Inside a robot's joint, this piece holds the motor's stator true to its rotor, with an air gap of only 0.6 mm; 400 are needed a year. Measured back from its front face, it centres in a 142.04 mm housing bore and seats at 4.5 mm, behind which the housing narrows to 122; the 115 x 25 stator lies from 7.5 to 32.5, a 42 x 7 bearing's outer ring from 45.5 to 52.5, and a brake plate closes the back at 52.5 with three M3 screws and two 3 mm dowels on a 70 mm circle. Two more M3 screws, which hold a brake solenoid to that plate, end flush with its front, 21 mm apart and 40.9 from the axis, and their tips need room. Twelve M5 screws on a 132 mm circle clamp its edge between reducer and housing, which must pass on 433 N m, a 3 mm dowel on that circle clocks it, a 120 x 1 O-ring keeps grease out at the front, and the motor's 20.5 x 8.2 plug passes out at the back, 49.5 from the axis.

The air gap decides the process. Flange, stator bore and bearing seat must all run true to one another, so I turn the piece from 6061, and drill it and mill its window afterwards.

The stator is bonded into a 115.06 mm bore against a lip, and the bearing is pressed into its seat from behind. The barrel is 119 mm outside, to pass the housing's 122, which leaves a wall of 2 mm round the stator. That is enough: the motor's torque is small, and the reducer's never enters the barrel. It crosses only the 4.5 mm flange, by friction, for which each screw must clamp with 433/(0.066 x 0.15 x 12) = 3.6 kN.

The back is 8 mm thick round the bearing, where screws and dowels sit, and turned out to 3 mm further out. A 25 x 12 window there lets the plug through. The O-ring's groove is 0.75 mm deep, so the cord is squeezed by a quarter.

CAD program (FreeCAD, mm):

```python
"""Large motor carrier. Its front face lies at z = 49.5, and its back at z = 102."""

import math
import FreeCAD as App
import Part
from FreeCAD import Vector

CLEAR = {3: 3.4, 4: 4.5, 5: 5.5, 6: 6.6, 8: 9.0, 10: 11.0}
FIT = 0.02
BOND = 0.03
GRIP = 0.01
GEAR_SCREWS = 12
BEARING_W = 7
SOLENOID_ANGLE = 120
LEAD_ANGLE = 280
SOLENOID = (18, 14, 10)
SOLENOID_EARS = 21
PIN_OUT = 1
PIN_CLEAR = 0.5
TIP_RELIEF = (6, 1)  # in the carrier, under the solenoid's screws
CARRIER_BACK = 3
GREASE_WALL_T = 1.5
O_RING_CORD, O_RING_GROOVE = 1, (1.5, 0.75)  # between carrier and grease wall: width, depth
DOWEL = (3, 8)  # diameter, length; clocks the carrier in its housing, and the brake plate on the carrier

m, out, o_ring = 5, 5, 120
gear, gear_pcd, teeth, ring_w, flex_t = 142, 132, 17, 24, 3
stator, stack, winding, carrier_d, rear, hub, plate_pcd = 115, 25, 6.5, 119, 13, 86, 70
bearing, star = 42, 58
lead = (49.5, 25, 12)

ring_z = out + teeth - 1  # the output bearing's outer ring
flex_z = ring_z + ring_w
wall_z = flex_z + flex_t
carrier_z = wall_z + GREASE_WALL_T
seat_z = wall_z + m + 1
stack_z = carrier_z + 1 + winding
bearing_z = stack_z + stack + rear
plate_z = bearing_z + BEARING_W

Z = Vector(0, 0, 1)


def circle_of(pcd, angles, z):
    return [Vector(pcd / 2 * math.cos(math.radians(a)), pcd / 2 * math.sin(math.radians(a)), z) for a in angles]


def evenly(n):
    return [(k + 0.5) * 360 / n for k in range(n)]


def turned(points):
    """A round piece, from its (r, z) outline revolved about z."""
    corners = [Vector(r, 0, z) for r, z in points]
    face = Part.Face(Part.makePolygon(corners + corners[:1]))
    return face.revolve(Vector(0, 0, 0), Z, 360)


def annulus(bore, outside, z0, z1):
    return turned([(bore / 2, z0), (outside / 2, z0), (outside / 2, z1), (bore / 2, z1)])


def drilled(places, d, depth, up=False):
    """Holes that go down from their places, or up from the front face."""
    way = Z if up else -Z
    return [Part.makeCylinder(d / 2, depth + 0.01, p - way * 0.01, way) for p in places]


def slot(x, length, width, z, height):
    """A slot along y, centred at x."""
    r, s = width / 2, (length - width) / 2
    a, b = Vector(x + r, -s, z), Vector(x + r, s, z)
    c, d = Vector(x - r, s, z), Vector(x - r, -s, z)
    wire = Part.Wire([
        Part.LineSegment(a, b).toShape(),
        Part.Arc(b, Vector(x, s + r, z), c).toShape(),
        Part.LineSegment(c, d).toShape(),
        Part.Arc(d, Vector(x, -s - r, z), a).toShape(),
    ])
    return Part.Face(wire).extrude(Vector(0, 0, height))


def carrier_profile():
    """The stator's bore lies in front of a lip, and the fixed bearing's seat behind it.
    The winding's room goes round the bearing's hub."""
    flange, bore, seat, shoulder, lip = gear / 2 - FIT, stator / 2 + BOND, bearing / 2 - GRIP, stack_z + stack, bearing_z - 1
    floor = plate_z - CARRIER_BACK
    outside = [(flange, carrier_z), (flange, seat_z - 0.5), (flange - 0.5, seat_z), (carrier_d / 2, seat_z),
               (carrier_d / 2, plate_z - 0.5), (carrier_d / 2 - 0.5, plate_z)]
    inside = [(bore + 0.5, carrier_z), (bore, carrier_z + 0.5), (bore, shoulder), (bore - 1.2, shoulder),
              (bore - 1.2, floor), (hub / 2, floor), (hub / 2, lip), (seat - 1.8, lip),
              (seat - 1.8, bearing_z), (seat, bearing_z), (seat, plate_z - 0.5), (seat + 0.5, plate_z)]
    return outside + inside[::-1]


carrier = turned(carrier_profile())

_, length, width = lead
window = slot(lead[0], length, width, plate_z - CARRIER_BACK, CARRIER_BACK)
cuts = [window.rotated(Vector(0, 0, 0), Z, LEAD_ANGLE)]

cuts += drilled(circle_of(gear_pcd, evenly(GEAR_SCREWS), carrier_z), CLEAR[m], seat_z - carrier_z, up=True)
cuts += drilled(circle_of(gear_pcd, [180], carrier_z), DOWEL[0], seat_z - carrier_z, up=True)

groove = [o_ring + O_RING_CORD + s * O_RING_GROOVE[0] for s in (-1, 1)]
cuts.append(annulus(groove[0], groove[1], carrier_z, carrier_z + O_RING_GROOVE[1]))

cuts += drilled(circle_of(plate_pcd, evenly(3), plate_z), 3, BEARING_W + 1)
cuts += drilled(circle_of(plate_pcd, (30, 210), plate_z), DOWEL[0], BEARING_W + 1)

solenoid_x = star / 2 + PIN_CLEAR + PIN_OUT + SOLENOID[0] / 2
turn = App.Rotation(Z, SOLENOID_ANGLE)
solenoid_screws = [turn.multVec(Vector(solenoid_x, s * SOLENOID_EARS / 2, plate_z)) for s in (-1, 1)]
cuts += drilled(solenoid_screws, *TIP_RELIEF)

result = carrier.cut(cuts)
Part.show(result)
```
